Behind the motor of a compact robot joint lies a circuit board, only 0.5 mm from the motor's metal end cap. This part keeps the two from touching electrically on a supply of up to 14.8 V. The cap is flat and 21 mm across. Two leads of 1.2 mm leave it side by side, with their centres 9 mm from the motor's axis in one direction, and must stay free. On that side the board has a notch for them, 10.4 mm wide and open to its edge, and from 3.9 mm off the axis outward it has no copper facing the cap. The motor is slid into its housing with the part already in place, and warms up in use. 3,000 a year.

Half a millimetre of air is enough for 14.8 V until a solder point or a bent board closes it, so the cap gets a solid film. PET 0.15 mm thick insulates that voltage easily and leaves 0.35 mm free to the board.

The film is die-cut and self-adhesive, so it needs no room for a fastener and stays put while the motor goes in. Its outline is the cap's own 21 mm circle: nothing overhangs to catch on the housing.

One side is cut straight at 7.5 mm from the axis. The leads begin at 9 - 0.6 = 8.4 mm, so they pass 0.9 mm clear. The cut leaves a strip of the cap bare, up to 10.5 - 7.5 = 3 mm wide, but it faces only the board's notch and, at the notch's sides, laminate without copper, so it needs no film. A straight cut also lets the film go on after the leads are attached, where holes would have to be threaded over them.

CAD program (CadQuery, mm):

```python
"""Motor insulator. Stuck on the motor's end, between it and the board."""

import math
import cadquery as cq

FILM = 0.15
MOTOR_CAP_D = 21
MOTOR_FILM_FLAT = 7.5

half_flat = math.sqrt((MOTOR_CAP_D / 2) ** 2 - MOTOR_FILM_FLAT**2)

result = (
    cq.Workplane("XY")
    .moveTo(MOTOR_FILM_FLAT, half_flat)
    .threePointArc((-MOTOR_CAP_D / 2, 0), (MOTOR_FILM_FLAT, -half_flat))
    .close()
    .extrude(FILM)
)
```
